Dust leaves a robot vacuum's floating brush deck by a short duct and crosses a gap into a lift-out bin, and this part closes the gap against up to 15 kPa of suction. The duct's end is 64 × 18 mm outside and 60 × 14 inside; the bin's wall is about 4.4 mm away, with an inlet of 58 × 12 mm on the same centre. The deck rocks from -2° to 10° about a horizontal axis 8 mm behind the duct's end face, at its middle height, and the bin slides down past the seal each time it is put back; 30,000 a year.

The gap is never parallel for long, so the seal has to follow by squeezing. A flat frame of soft foam does that, cut from 6 mm sheet on a steel-rule die and glued to the duct.

At rest it is squeezed by about 1.6 mm. When the deck rises, the gap narrows at the top and widens at the bottom. At the 10° stop the lower band has tipped away at its outside, and only its inner edge is still squeezed, by about 0.2 mm. That thin contact needs testing; thicker foam would press harder, but drag more on the bin.

The frame is 68 × 22 mm outside, about 2 mm beyond the duct all round, which leaves cover when the duct's end moves up or down. Its 58 × 12 mm opening matches the bin's inlet.

The model, in build123d:

```python
"""Mouth seal."""

import math
from build123d import *

DRAFT = 1
STEEP = 0.6
UNDRAFTED = 3


def closed(runs):
    """The face inside runs of one point or of three (an arc), joined by lines."""
    edges = []
    for run, following in zip(runs, runs[1:] + runs[:1]):
        if len(run) == 3:
            edges.append(Edge.make_three_point_arc(*run))
        if (Vector(run[-1]) - Vector(following[0])).length > 1e-5:
            edges.append(Edge.make_line(run[-1], following[0]))
    face = Face(Wire(edges))
    return face if face.normal_at().Z > 0 else -face


def outline(*corners):
    """A polygon; a corner's third number is its radius."""
    runs = []
    for before, corner, after in zip(corners[-1:] + corners[:-1], corners, corners[1:] + corners[:1]):
        at, radius = Vector(*corner[:2]), corner[2] if len(corner) > 2 else 0
        a, b = ((Vector(*p[:2]) - at).normalized() for p in (before, after))
        half = math.radians(a.get_angle(b)) / 2
        runs.append([at + a * radius / math.tan(half), at + (a + b).normalized() * radius * (1 / math.sin(half) - 1), at + b * radius / math.tan(half)] if radius else [at])
    return closed(runs)


def rect(u0, u1, v0, v1, radius=0):
    return outline((u0, v0, radius), (u1, v0, radius), (u1, v1, radius), (u0, v1, radius))


def patch(u, v, length, width, radius=0):
    return rect(u - length / 2, u + length / 2, v - width / 2, v + width / 2, radius)


def prism(sketch, start, end, along="z", draft=None, nose=0, root=0):
    """The sketch, true at start, extruded to end, narrowing by its draft; nose rounds the end, and root flares the start. Sketches lie in (x, y), (y, z) or (x, z)."""
    plane = {"z": Plane.XY.offset(start), "x": Plane.YZ.offset(start), "y": Plane.XZ.offset(-start)}[along]
    way = Vector(*(float(along == k) for k in "xyz")) * math.copysign(1, end - start)
    height = abs(end - start)
    if draft is None:
        draft = 0 if height <= UNDRAFTED + 1e-6 else DRAFT if height <= 25 else STEEP
    solids = []
    for face in [f for s in (sketch if isinstance(sketch, list) else [sketch]) for f in s.faces()]:
        solid = extrude(plane * face, height, dir=way, mode=Mode.PRIVATE).solid()
        if draft:
            sides = [f for f in solid.faces() if abs(f.normal_at().dot(way)) < 0.5]
            solid = solid.draft(sides, Plane(plane.origin, z_dir=way), draft)
        if nose:
            solid = solid.fillet(nose, solid.faces().sort_by(Axis(plane.origin, way))[-1].edges())
        if root:
            ground = Solid.extrude(Plane(solid.faces().sort_by(Axis(plane.origin, way))[0]) * patch(0, 0, 1000, 1000), -way)
            standing = solid + ground
            solid = standing.fillet(root, sharp_edges(standing).group_by(Axis(plane.origin, way))[0]) - ground
        solids.append(solid)
    return solids[0] if len(solids) == 1 else solids


def pad(sketch, start, end, along="z", draft=None, nose=0, root=0):
    add(prism(sketch, start, end, along, draft, nose, root))


def sharp_edges(shape, inside=True):
    """The edges in which two faces meet in a sharp inside corner, or in an outside one."""
    sides = {}
    for face in shape.faces():
        for edge in face.edges():
            sides.setdefault(edge, []).append(face.normal_at(edge @ 0.5))
    return ShapeList(edge for edge, (one, *other) in sides.items() if other and one.cross(other[0]).dot(edge % 0.5) * (-1 if inside else 1) > 0.7)


def sheet(face, thickness):
    with BuildPart() as blank:
        pad(face, 0, thickness, draft=0)
    return blank.part


def frame(length, width, web):
    return [(length, width), (length - 2 * web, width - 2 * web)]


SEALS = {"mouth": (frame(68, 22, 5), 6), "filter": (frame(102, 22, 4), 6), "pleats": (frame(106, 20, 3), 2)}  # outside, opening; thickness
kind = "mouth"

(outer, inner), thickness = SEALS[kind]

result = sheet(patch(0, 0, *outer, 3) - patch(0, 0, *inner, 1), thickness)
```
